- One of two bars that carry the sliding fork of a bag gripper. Datum: the bar's top and the end that meets the fork plate.
- Fork plate: two M10 screws, 16 and 46 mm below the top. At 31 mm below it, a 6 mm round dowel and a diamond pin with an 8 mm head, 22 mm apart.
- On top: a size 20 guide rail, 20 mm wide and 690 mm long, from 5 mm behind the plate; eleven M5 screws at 60 mm pitch, the first at 50 mm.
- A stop dog on one side: M8 cross screws at 598 and 620 mm, 44 mm down.
- Load: 270 N m at the plate end.
- It rides on the robot's arm, so mass counts. Dusty hall.
- 600 a year.

Stiffness and straightness matter more here than strength. Flat bar of 38.1 x 60.3 mm takes 270 N m at 270,000 / 23,100 = 12 MPa. That is little for 6061-T6, which weighs a third of steel. The bar is sawn to 697 mm, and milling the plate's end brings it to 695.

Two faces need care: the rail's seat and the end for the fork plate. They are milled square to each other, so the fork travels true to its plate. The seat is 1.5 mm deep and 20.4 mm wide. The extra 0.4 mm lets the rail go in and be screwed against one flank, which keeps it straight.

The end has M10 threads 26 mm deep, as aluminium needs the length: the lower screw pulls about 5 kN. Beside them are reamed holes of 6 and 8 mm for the two pins. The dog's screws pass through plain 9 mm holes.

The model, in CadQuery:

```python
"""Slide bar. The origin is the middle of its free end; z runs to the end at the fork plate, z = 695, and y is up, with the top at y = 30.16."""

import cadquery as cq

PITCH = {3: 0.5, 4: 0.7, 5: 0.8, 6: 1, 8: 1.25, 10: 1.5, 12: 1.75, 16: 2, 20: 2.5, 24: 3}
CLEARANCE = {3: 3.4, 4: 4.5, 5: 5.5, 6: 6.6, 8: 9, 10: 11, 12: 13.5, 16: 17.5, 20: 22}
ADAPTER_HEIGHT = 45
DECK_THICK = 19.05
DECK_UNDER = -ADAPTER_HEIGHT - DECK_THICK
FORK_FACE = -290
FORK_THICK = 38.1
FORK_STROKE = 500
SLIDE_BAR = (38.1, 60.325)
SLIDE_LENGTH = 695
SLIDE_BOLTS = (-16, -46)
GUIDE_SEAT, RAIL_PLAY, SLIDE_DOWEL, SLIDE_DOWELS_AT = 1.5, 0.4, (6, 20), 11  # rails and blocks lie so deep in milled seats
SLIDE_PIN = dict(shank_d=6, shank=8, head_d=8, head=10)  # each slide bar is placed by a round dowel and set in angle by a diamond pin
ABSORBER_Z = (-105, -135)
FORK_DOG = (31.75, 25.4, 44)
FORK_DOG_FACE = FORK_STROKE - 165
FORK_DOG_BOLTS = 22
RAIL = (20, 17.5)
RAIL_END = 45
RAIL_PITCH = 60
RAIL_BOLTS = 11
GUIDE_HEIGHT = 30
SIDES = (-1, 1)


def revolved(points):
    return cq.Workplane("XZ").polyline(points).close().revolve(360, (0, 0, 0), (0, 1, 0)).val()


def tapped(thread, length):
    pitch = PITCH[thread]
    d = round(thread - pitch + 0.01, 1)
    depth = length + 3 * pitch
    return revolved([(0, 0), (thread / 2, 0), (thread / 2, -length), (d / 2, -length), (d / 2, -depth), (0, -depth - 0.3 * d)])


def reamed(d, depth):
    return revolved([(0, 0), (d / 2, 0), (d / 2, -depth), (0, -depth - 0.3 * d)])


def drill(workplane, places, hole):
    """Copies of a hole at places on a workplane, running inward from it."""
    return workplane.pushPoints(places).eachpoint(lambda at: hole.moved(at), True)


FORK_INSIDE = FORK_FACE + FORK_THICK
FORK_DOG_SCREWS = [(FORK_DOG[2] + side * FORK_DOG_BOLTS) / 2 for side in SIDES]
SLIDE_TOP = DECK_UNDER + 2 * GUIDE_SEAT - GUIDE_HEIGHT
SLIDE_DOWELS = [(side * SLIDE_DOWELS_AT, sum(SLIDE_BOLTS) / 2) for side in SIDES]  # from the top of a slide bar
RAIL_SCREWS = [(RAIL_END + RAIL_PITCH * k, 0) for k in range(RAIL_BOLTS)]
DOG_CROSS_HOLES = [(ABSORBER_Z[1] - SLIDE_TOP + SLIDE_BAR[1] / 2, FORK_INSIDE + SLIDE_LENGTH - FORK_DOG_FACE - z) for z in FORK_DOG_SCREWS]

bar = cq.Workplane("XY").box(*SLIDE_BAR, SLIDE_LENGTH, centered=(True, True, False))

# the rail is screwed down against one flank
seat_floor = cq.Workplane("ZX", origin=(0, SLIDE_BAR[1] / 2 - GUIDE_SEAT, 0))
rail_seat = (
    cq.Workplane("XY", origin=(RAIL_PLAY / 2, SLIDE_BAR[1] / 2, -20))
    .rect(RAIL[0] + RAIL_PLAY, 2 * GUIDE_SEAT)
    .extrude(SLIDE_LENGTH + 40)
)
bar = bar.cut(rail_seat).cut(drill(seat_floor, RAIL_SCREWS, tapped(5, 13)))

fork_end = cq.Workplane("XY", origin=(0, SLIDE_BAR[1] / 2, SLIDE_LENGTH))
bar = (
    bar.cut(drill(fork_end, [(0, drop) for drop in SLIDE_BOLTS], tapped(10, 26)))
    .cut(drill(fork_end, SLIDE_DOWELS[:1], reamed(SLIDE_DOWEL[0], SLIDE_DOWEL[1] / 2 + 1)))
    .cut(drill(fork_end, SLIDE_DOWELS[1:], reamed(SLIDE_PIN["head_d"], SLIDE_PIN["head"] + 1)))
)

cross_holes = cq.Workplane("YZ").pushPoints(DOG_CROSS_HOLES).circle(CLEARANCE[8] / 2).extrude(SLIDE_BAR[0], both=True)
result = bar.cut(cross_holes)
```
